The lid of a small centrifuge swings through 83° on two of these, pushed in from left and right along one axis, and each must also drive a rotary damper in the middle. Distances are from the outer face of the lid's ear, inward:
- 0 to 2.2 mm: the ear's outer wall, with a 3.3 mm square hole. The pin must turn with it.
- 6.4 to 8.6 mm: the ear's inner wall, 3.2 mm round.
- 9 to 11 and 21 to 22.4 mm: fixed bearing walls, 3.2 mm round. Between them a spring, 4.2 mm inside, surrounds the pin.
- 23 to 31 mm: this pin's half of the damper's rotor, bore 2.92 mm. The other pin fills the rest.
- Torque: 20 N mm, if one pin takes all of it.
- Wiped with ethanol; must not rust or work its way out.
- 20,000 a year.

Twenty thousand small headed pins a year suit cold heading, and stainless 304 stands the wiping without plating.

The shank is 3 mm, which runs freely in the 3.2 mm bearings. In the damper's 2.92 mm bore it is 0.08 mm too large, so pressing it in both drives the damper and keeps the pin from creeping out. A knurl rolled on the tip adds bite, and a 0.3 mm chamfer starts it in the bore.

Under the head, the neck is 3.2 mm square for 2.4 mm, so the lid's square hole turns the pin. The second heading blow forms it. The head is 5.5 mm across and only 1 mm high, to lie close to the ear.

The shank is 31.2 mm long, so the two pins meet in the middle with the heads 0.2 mm off the ears. Strength is no issue: 20 N mm on a 3 mm shank is 16 × 20 / (π × 27) = 4 MPa.

The model, in build123d:

```python
"""Hinge pin. The lid turns it by its square neck, and its knurled tip turns the damper. The knurl is not drawn.
z = 0 is the underside of the head, 0.2 mm outside the ear's outer face; the shank points inward, toward -z."""

from build123d import *

EAR_X = (22.4, 31)
PIN_D, PIN_L, PIN_HEAD, PIN_NECK = 3, EAR_X[1] + 0.2, (5.5, 1), (3.2, 2.4)  # the two pins meet tip to tip; the neck is square


def turned(*points, blend=None):
    """A profile of (r, z) or (r, z, corner radius), revolved about z. With blend, a curve round that corner closes it."""
    with BuildPart() as part:
        with BuildSketch(Plane.XZ) as profile:
            with BuildLine():
                Polyline([p[:2] for p in points], close=not blend)
                if blend:
                    Bezier(points[-1], blend, points[0])
            make_face()
            for r, z, radius in (p for p in points if len(p) == 3):
                fillet(profile.vertices().sort_by_distance((r, z, 0))[0], radius)
        revolve(axis=Axis.Z)
    return part.part


def slab(x0, x1, y0, y1, z0, z1, draft=0, corner=0):
    """A block that has these sizes at z0 and narrows toward z1."""
    with BuildPart() as part:
        with BuildSketch(Plane.XY.offset(z0)) as plan:
            with Locations(((x0 + x1) / 2, (y0 + y1) / 2)):
                Rectangle(abs(x1 - x0), abs(y1 - y0))
            if corner:
                fillet(plan.vertices(), corner)
        extrude(amount=z1 - z0, taper=draft)
    return part.part


r, (head, high), (square, neck) = PIN_D / 2, PIN_HEAD, PIN_NECK
with BuildPart() as pin:
    add(turned((0, -PIN_L), (r - 0.3, -PIN_L), (r, 0.5 - PIN_L), (r, 0), (head / 2, 0), (head / 2, high, 0.4), (0, high)))
    add(slab(-square / 2, square / 2, -square / 2, square / 2, -neck, 0))

result = pin.part
```
